- Holds a robot's teach pendant under the edge of a welding table, where the operator can read it, press its keys and lift it out with one hand.
- Datum: midpoint between two M8 screws, 140 mm apart, on the table's underside.
- Pendant: 1.8 kg, 225 mm high, 36 mm thick, 301 mm wide over its lowest 95 mm. Its screen faces outward and up, with the back 26° from vertical.
- Its lower rear edge lies 190 mm outward and 321 mm down; its left end is 132 mm to the left.
- A rail along the table's edge, 175 to 180 mm outward, hangs 40 mm below the underside. The pendant must come out beneath it.
- A cable gland, 13 mm across, stands 14 mm out of the back, 265 mm from the left end and 70 mm above the lower edge.
- The operator presses the screen with up to 50 N.
- The cart gets knocked and pushed about; the pendant mustn't slide out sideways.
- 200 a year.

The pendant should lift over a lip and come out toward the operator, so it rests in an open hook without a latch. The cradle is one piece of 3 mm S235 sheet, laser cut, folded and powder coated.

A flange bolts under the table. From it a 195 mm wide back slopes down at 26° and ends in a hook with a 22 mm lip, which the pendant clears within the 32 mm that the rail leaves above it. The hook is 39 mm deep for the 36 mm pendant, so it enters easily. A cross strip carries a folded cheek at each end. The cheeks are 303 mm apart and stop sideways sliding with 1 mm of play a side.

The gland would foul that strip, so a 20 mm wide notch, open at the top, lets cable and gland drop in with the pendant.

A 50 N press low on the screen and the pendant's weight give about 19 N m at the upper fold, or 65 MPa. Outer corners are rounded to 8 mm for the operator's hands.

The model, in CadQuery:

```python
"""Pendant cradle. The hook carries the pendant, and a cheek on each side keeps it from sliding out. Its cable drops into a notch in the cheeks' strip.

The brief's datum is at (0, -215, 0). x runs to the operator's right, y inward under the table, z up."""

from math import cos, radians, sin, tan
import cadquery as cq

TABLE_Z = 1000
TABLE_T = 10
EDGE_BREAK = 0.3  # brushed along the outline
RAIL_Z = TABLE_Z - TABLE_T
PENDANT_AT = (60, -405, 669)
PENDANT_TILT = 26
PENDANT_W = 325
PENDANT_T = 36
CRADLE_X, CRADLE_W, CRADLE_T, CRADLE_FLANGE, CRADLE_LIP, CRADLE_SCREW_PITCH = 192, 195, 3, 55, 22, 140
CHEEK_Y, CHEEK_H, CHEEK_PLAY, PENDANT_WAIST = (35, 80), 26, 1, 24
PENDANT_GLAND_AT = (265, 70)
CHEEK_NOTCH = 20
CLEARANCE = {2.5: 2.9, 3: 3.4, 4: 4.5, 5: 5.5, 6: 6.6, 8: 9, 12: 13}


def folded(plane, t, *points):
    """Section of a strip whose middle runs through the points, bent to an inside radius of its thickness."""
    line = [cq.Vector(*p) for p in points]
    normals = [cq.Vector(0, 0, 1).cross(b - a).normalized() for a, b in zip(line, line[1:])]
    left, right = [], []
    for point, before, after in zip(line, normals[:1] + normals, normals + normals[-1:]):
        shift, turn = (before + after) * (t / 2 / (1 + before.dot(after))), before.cross(after).z
        for side, way in ((left, 1), (right, -1)):
            radius = 0 if abs(turn) < 1e-6 else (t if turn * way > 0 else 2 * t)
            side.append((point + shift * way, radius))

    corners = left + right[::-1]
    section = cq.Workplane(plane).moveTo(corners[0][0].x, corners[0][0].y)
    for (previous, _), (corner, radius), (following, _) in zip(corners, corners[1:], corners[2:] + corners[:1]):
        if radius:
            before, after = (corner - previous).normalized(), (following - corner).normalized()
            setback = radius * tan(before.getAngle(after) / 2)
            start, end = corner - before * setback, corner + after * setback
            section = section.lineTo(start.x, start.y).tangentArcPoint((end.x, end.y), relative=False)
        else:
            section = section.lineTo(corner.x, corner.y)
    return section.close()


# x along its lower edge, y up its back, z out of its screen
PENDANT = cq.Plane(
    origin=(PENDANT_AT[0] - CRADLE_X, PENDANT_AT[1], PENDANT_AT[2] - RAIL_Z),
    xDir=(1, 0, 0),
    normal=(0, -cos(radians(PENDANT_TILT)), sin(radians(PENDANT_TILT))),
)
CRADLE_TOP = PENDANT.toWorldCoords((0, 0, -CRADLE_T / 2))
CRADLE_KNEE_Y = CRADLE_TOP.y + (-CRADLE_T / 2 - CRADLE_TOP.z) * tan(radians(PENDANT_TILT))
CRADLE_SCREWS = [(s * CRADLE_SCREW_PITCH / 2, round(CRADLE_KNEE_Y + 0.6 * CRADLE_FLANGE)) for s in (-1, 1)]

t, seat = CRADLE_T, 1.5 * CRADLE_T
left, right = -CHEEK_PLAY - t / 2, PENDANT_W - PENDANT_WAIST + CHEEK_PLAY + t / 2
cheek_w = CHEEK_Y[1] - CHEEK_Y[0]
across = cq.Plane(origin=PENDANT.toWorldCoords((0, CHEEK_Y[1], 0)), xDir=(1, 0, 0), normal=PENDANT.yDir * -1)
hook = [
    PENDANT.toWorldCoords((0, y, z))
    for y, z in ((-t / 2, -t / 2), (-t / 2, PENDANT_T + seat), (CRADLE_LIP, PENDANT_T + seat))
]

strip = folded(
    "YZ", t, (CRADLE_KNEE_Y + CRADLE_FLANGE, -t / 2), (CRADLE_KNEE_Y, -t / 2), *[(p.y, p.z) for p in hook]
).extrude(CRADLE_W / 2, both=True)
cheeks = folded(
    across, t, (left, CHEEK_H), (left, -t / 2), (right, -t / 2), (right, CHEEK_H)
).extrude(cheek_w)
part = strip.union(cheeks)
part = part.edges().filter(lambda corner: abs(corner.Length() - t) < 0.01).fillet(8)

notch = (
    cq.Workplane(PENDANT)
    .center(PENDANT_GLAND_AT[0], CHEEK_Y[1])
    .slot2D(2 * (CHEEK_Y[1] - PENDANT_GLAND_AT[1]) + CHEEK_NOTCH, CHEEK_NOTCH, 90)
    .extrude(-t)
)
part = part.cut(notch)

# the outline's edges: all but those through the thickness and the bend lines across the strips
part = (
    part.edges()
    .filter(lambda e: all(abs(e.Length() - length) > 0.01 for length in (t, CRADLE_W, cheek_w)))
    .chamfer(EDGE_BREAK)
)

screws = cq.Workplane("XY").pushPoints(CRADLE_SCREWS).circle(CLEARANCE[8] / 2).extrude(-t)
result = part.cut(screws)
```
